- Seals a floating ball in a valve for liquids and air, at low pressure and at 69 bar. Two per valve: 40,000 a year.
- Ball: 36 mm, polished steel, 22 mm bore.
- Pocket: 37 mm diameter, with a flat floor 16 mm from the ball's centre and a 22 mm passage through it.
- When the valve is shut, a slot in the ball runs along the pipe, 14 mm and more from the pipe's axis. The seal must not cross it.
- Pressure pushes the ball into the downstream seat with 3.4 kN.
- On the upstream side, line pressure must be able to pass around the seat into the chamber.
- Depth errors of up to 0.115 mm per seat must not unload the ball.
- -20 to 150 °C, pressure falling with heat.

Low-pressure sealing needs a load that survives depth errors and creep, so the seat is its own spring. It is PTFE with 15% glass, turned from tube.

The lip is a 42° cone from 22.2 to 27.8 mm, ending 0.1 mm inside the ball's slot. Behind it the back is relieved, by 0.4 mm at the bore, and only a heel about 0.65 mm wide stands on the floor. Made 0.4 mm too long for its pocket, the seat dishes when fitted and presses the ball with an estimated 2 kN. Under full thrust its back lies flat on the floor.

The lip is 1.8 mm thick at the bore. It bears about 17 MPa at 69 bar and will take some set; the 0.4 mm must cover that, which needs testing.

The rim opens to 31 mm to stay clear of the ball. Two notches, 0.6 mm deep and milled in the rim, pass line pressure once the upstream heel is unloaded.

The model, in FreeCAD:

```python
"""Seat. A spring, drawn free: with its lip on the ball, its heel stands SEAT_PRELOAD into the face behind it.
Fitted, it dishes and presses the ball with 2 kN; at full pressure its back lies flat."""

import math
import FreeCAD as App
import Part
from FreeCAD import Vector

SEAT_BACK = 16
BALL_D = 36
SEAT_D, SEAT_BORE, SEAT_T, SEAT_EDGE, RIM_BORE = 36.9, 22.2, 5.5, 0.8, 31
SEAT_PRELOAD = 0.4  # along the pipe, each seat: fitting it between ball and floor bends the lip so far back into its relief
LIP_D, LIP_ANGLE, GROOVE_IN, GROOVE_OUT = 27.8, 42, 25.5, 26.1
RELIEF_D, RELIEF, NOTCH_R, NOTCH = 34, 0.4, 3, 0.6
SEAT_FREE = SEAT_BACK + SEAT_PRELOAD  # from the ball's centre to the back of a free seat


def turned(profile):
    """A closed (radius, z) profile revolved about Z."""
    points = [Vector(r, 0, z) for r, z in profile]
    face = Part.Face(Part.makePolygon(points + points[:1]))
    return face.revolve(Vector(0, 0, 0), Vector(0, 0, 1), 360)


def on_lip(d):
    """(radius, height above the free seat's back) on the lip's cone, which is tangent to the ball."""
    angle = math.radians(LIP_ANGLE)
    return d / 2, SEAT_FREE - (BALL_D - d * math.sin(angle)) / 2 / math.cos(angle)


def seat_face():
    """(radius, height) from the rim, which stays clear of the ball and its slot, over the grooved lip to the bore."""
    return [(RIM_BORE / 2, SEAT_T), (RIM_BORE / 2, on_lip(LIP_D)[1]), on_lip(LIP_D), on_lip(GROOVE_OUT),
            (GROOVE_OUT / 2, on_lip(GROOVE_IN)[1]), on_lip(GROOVE_IN), on_lip(SEAT_BORE)]


seat = turned([(SEAT_BORE / 2, RELIEF), (RELIEF_D / 2, 0), (SEAT_D / 2 - SEAT_EDGE, 0), (SEAT_D / 2, SEAT_EDGE),
               (SEAT_D / 2, SEAT_T), *seat_face()])

# Notches let line pressure past the rim of the upstream seat
notch = Part.makeCylinder(NOTCH_R, SEAT_T, Vector(SEAT_D / 2 - NOTCH + NOTCH_R, 0, 0))
notches = [notch, notch.rotated(Vector(0, 0, 0), Vector(0, 0, 1), 180)]

result = seat.cut(notches)
Part.show(result)
```
